Outer closure for the travel belt of a solar cleaning robot. It keeps fingers and dirt out from the front and below. Sizes in mm: across from the middle, heights above the module frame, depths inward from the faces of the two posts that it rests on.
- Posts: 10 wide at ±160, M5 screws at heights 85 and 130.
- The space behind is 40 deep. The nearest part inside, a screw head, ends 0.7 from the post faces.
- A roof closes the top. Its outer surface lies at height 154.2 at the sides and rises from ±78 to a flat top at 227, ±29 wide. The cover must overlap its edge.
- Two rails, 30 wide at ±126, run out over the cover with their undersides at height 155.
- An end housing hangs in front, its wall 39.8 out from the post faces and down to height 87; it lifts off upward. A handle stays in place, 68 out from the post faces and from height 185 up.
- Below the pulleys, a bar fills heights 4 to 12 from depth 38 inward. It can shift by 0.3 in its screw holes.
- Removed for belt service; rain and dust; 400 a year.

This is a shield that carries no load, so 1.2 mm 5052 sheet is enough, laser-cut and bent once.

The face is flat, since only 0.7 mm separates it from the screw head behind. It is 330 wide, level with the outsides of the posts, and follows the roof to heights of 154.6 and 228. That avoids a second flange along the sloping sides. At 154.6 the sides lie 0.4 mm below the rails and still 0.4 mm above the roof; at 155 they would leave no gap under the rails. The feet of the slopes stand at ±79, where the face covers the roof's edge by about 0.8 mm. At ±78, as on the roof, it would cover it by 0.2 mm at most, which the 0.25 mm of play in the screw holes can use up. Along the top it covers the edge by 1 mm, and at the top's rounded corners by 0.4 mm.

At the bottom the sheet turns inward as a lip, with its top at height 12, under the pulleys. The lip ends 1 mm short of the bar. A gap of 0.2 mm would be too little, since the bar can shift by 0.3 mm and the bend may be out by as much again. With 1 mm, 0.4 mm is left at worst, and the two close the case from below without touching. A separate floor would need its own screws.

Four 5.5 mm holes take the M5 screws, which run through the posts into the plate behind. Once the end housing is lifted off and they are out, the cover pulls 40 mm straight out and then goes down, clear of the handle, and the posts and roof come loose too.

The part in OpenSCAD (millimetres):

```openscad
/*
Case cover.

x runs across, y is the height above the module frame, and z runs inward from the cover's outer face; the post faces lie at z = 1.2.
*/

$fn = 96;
eps = 0.01;

CLEAR_5 = 5.5;
RAIL_H = 155;
SIDE_H = RAIL_H - 0.4;  // the sides of the face pass under the rails
PLATE_W = 330;
PLATE_H = 12;
PLATE_R = 2;
// the raised middle, which follows the roof and overlaps it
LOBE_FOOT = 79;
LOBE_TOP = 30;
LOBE_H = 228;
LOBE_R = 8;
POST_W = 10;
POST_D = 40;
POST_HOLES = [85, 130];
POST_X = (PLATE_W - POST_W) / 2;
COVER_T = 1.2;
COVER_LIP = POST_D - 1.8;  // the lip ends 1 short of the bar
SIDES = [1, -1];
POST_SCREWS = [for (side = SIDES, h = POST_HOLES) [side * POST_X, h]];

foot = PLATE_H + COVER_T;

function arc(centre, r, from, to) =
    let (n = ceil(abs(to - from) * $fn / 360))
    [for (i = [0 : n])
        let (a = from + (to - from) * i / n)
        centre + r * [cos(a), sin(a)]];

// Sheet section of the lip, bent with an inside radius of one thickness.
module bent_section(thickness) {
    centre = [foot, 2 * thickness];
    polygon(concat(
        [[foot + 1, 0]],
        arc(centre, 2 * thickness, 270, 180),
        [[PLATE_H - thickness, COVER_LIP], [PLATE_H, COVER_LIP]],
        arc(centre, thickness, 180, 270),
        [[foot + 1, thickness]]
    ));
}

// The sides of the face, rounded at the top corners.
module side_outline() {
    hull() {
        translate([-PLATE_W / 2, foot])
            square([PLATE_W, 1]);
        for (side = SIDES)
            translate([side * (PLATE_W / 2 - PLATE_R), SIDE_H - PLATE_R])
                circle(PLATE_R);
    }
}

// The raised middle; its flanks run on down into the face.
module lobe_outline() {
    low_x = 2 * LOBE_FOOT - LOBE_TOP;
    low_y = 2 * SIDE_H - LOBE_H;
    offset(r = LOBE_R) offset(delta = -LOBE_R)
        polygon([
            [low_x, low_y], [LOBE_TOP, LOBE_H],
            [-LOBE_TOP, LOBE_H], [-low_x, low_y]
        ]);
}

// The outline of the face, with fillets where the lobe rises from the sides.
module plate_outline() {
    offset(r = -LOBE_R) offset(delta = LOBE_R)
        union() {
            side_outline();
            lobe_outline();
        }
}

module cover() {
    difference() {
        union() {
            linear_extrude(COVER_T)
                plate_outline();
            rotate([90, 0, 90])
                linear_extrude(PLATE_W, center = true)
                    bent_section(COVER_T);
        }
        for (p = POST_SCREWS)
            translate([p[0], p[1], -eps])
                cylinder(d = CLEAR_5, h = COVER_T + 2 * eps);
    }
}

cover();
```
